400 a year, four per aircraft: the piece between the screw heads and the hub of a lift propeller.

The propeller is carbon laminate, with a hub 44 mm across and 11 mm thick, a 10 mm centre hole and four 3.2 mm holes on a 23 mm circle. Four M3 x 18 cap screws with 5.5 mm heads run through it into the motor, whose threads are 5 mm deep. The motor turns at up to 5,200 rpm and delivers 6 N m at its peak, all of which has to pass by friction at the hub. Thrust presses the hub against the motor. The piece faces the ground, in dust and wet grass. Propellers are changed in the field, so the hub mustn't be marked by repeated tightening.

Torque sets the clamping force. At the screws' radius of 11.5 mm, 6 N m is 522 N; with friction of 0.2 the four screws must press with 2,600 N. Under bare heads that would be about 41 MPa on the laminate, and it would dent.

A disc 36 mm across spreads it over some 900 mm², under 3 MPa. It stays inside the 44 mm hub and leaves nearly 5 mm of metal outside the screw holes.

The thickness is 3 mm. With the 11 mm hub, an M3 x 18 then reaches 4 mm into the motor's 5 mm thread: it holds and doesn't bottom.

The 10 mm centre hole matches the hub's. The four holes are 3.4 mm, so the disc follows the screws and never decides where the propeller sits.

It is flat, so I laser-cut it from 6061-T6, tumble the edges so they don't cut the laminate, and anodise it black against wet.

The part in CadQuery (millimetres):

```python
"""Propeller clamp."""

import cadquery as cq

M3_HOLE = 3.4
LIFT_HUB = (44, 11, 10, 23, 3.2)
CLAMP_T = 3

result = (
    cq.Workplane("XY")
    .circle(36 / 2)
    .circle(LIFT_HUB[2] / 2)
    .extrude(CLAMP_T)
    .faces(">Z")
    .workplane(origin=(0, 0, CLAMP_T))
    .polarArray(LIFT_HUB[3] / 2, 45, 360, 4)
    .hole(M3_HOLE)
)
```
